Inside an oil-filled steering actuator, a 42 mm gearmotor has to be fixed to the end of a bearing head, and both of the vehicle's actuators need the part, two a year. On the common axis, the gearmotor has a 25 mm boss 2.5 mm high and four M4 threads 8 mm deep on a 32 mm circle; the head has a 44 mm chamber and four M4 threads on a 54 mm circle; the housing round them has a 66 mm bore. All M4 screws are 12 mm long, torque peaks at about 6 N m, and one sensor lead, the oil and any trapped air must pass from one side to the other beside the gearbox. The sensor is a potentiometer in the head's chamber; its lead comes down a quarter turn from the housing's bleed screws, where the air leaves.

The two bolt circles don't match, so a plate joins them. The torque is small: 6.25 / (4 × 0.016) = 98 N on each inner screw. The 6 mm thickness comes from the screws, which leave 6 mm of thread in the gearmotor and don't bottom in its 8 mm holes.

The disc is 65.6 mm across, so it drops into the 66 mm bore. A 25.1 mm hole centres the gearmotor on its boss. Both sets of four holes lie on the same diagonals. The inner screw heads stand in the head's chamber, and the outer ones clear the gearbox by 2.5 mm.

Two slots, 7 mm wide and 90° apart, run in from the edge between the screws. They end 18.5 mm from the axis, 3.5 mm inside the wall of the head's chamber, so they join the chamber to the room beside the gearbox. One takes the lead, the other lets air out and must lie under the bleed screws; the screw holes alone would let the plate go on in any of four ways.

It is 6061-T6 plate, laser-cut, drilled and anodised.

The model, in CadQuery:

```python
"""Motor plate."""

import cadquery as cq

BOND = 0.2  # gap between the disc and the housing's bore, on the radius
FIT = 0.1  # on the diameter of spigots and pilots
CAN_SEAT = 66
MOTOR_PLATE_T, MOTOR_PLATE_PCD, WIRE_SLOT = 6, 54, 7
GEARMOTOR_BOSS = 25  # centring boss diameter
GEARMOTOR_PCD = 32  # bolt circle
GEARMOTOR_N = 4  # tapped holes
CLEARANCE = 4.5  # M4 screws

plate = (
    cq.Workplane("XY")
    .circle(CAN_SEAT / 2 - BOND)
    .circle((GEARMOTOR_BOSS + FIT) / 2)
    .extrude(MOTOR_PLATE_T)
    # one slot for the potentiometer's lead, one for the air under the bleed screws
    .polarArray(CAN_SEAT / 2, 90, 90, 2)
    .slot2D(CAN_SEAT - GEARMOTOR_BOSS - 2 * MOTOR_PLATE_T, WIRE_SLOT)
    .cutThruAll()
    .polarArray(MOTOR_PLATE_PCD / 2, 45, 360, 4)
    .circle(CLEARANCE / 2)
    .cutThruAll()
    .polarArray(GEARMOTOR_PCD / 2, 45, 360, GEARMOTOR_N)
    .circle(CLEARANCE / 2)
    .cutThruAll()
)

result = plate
```
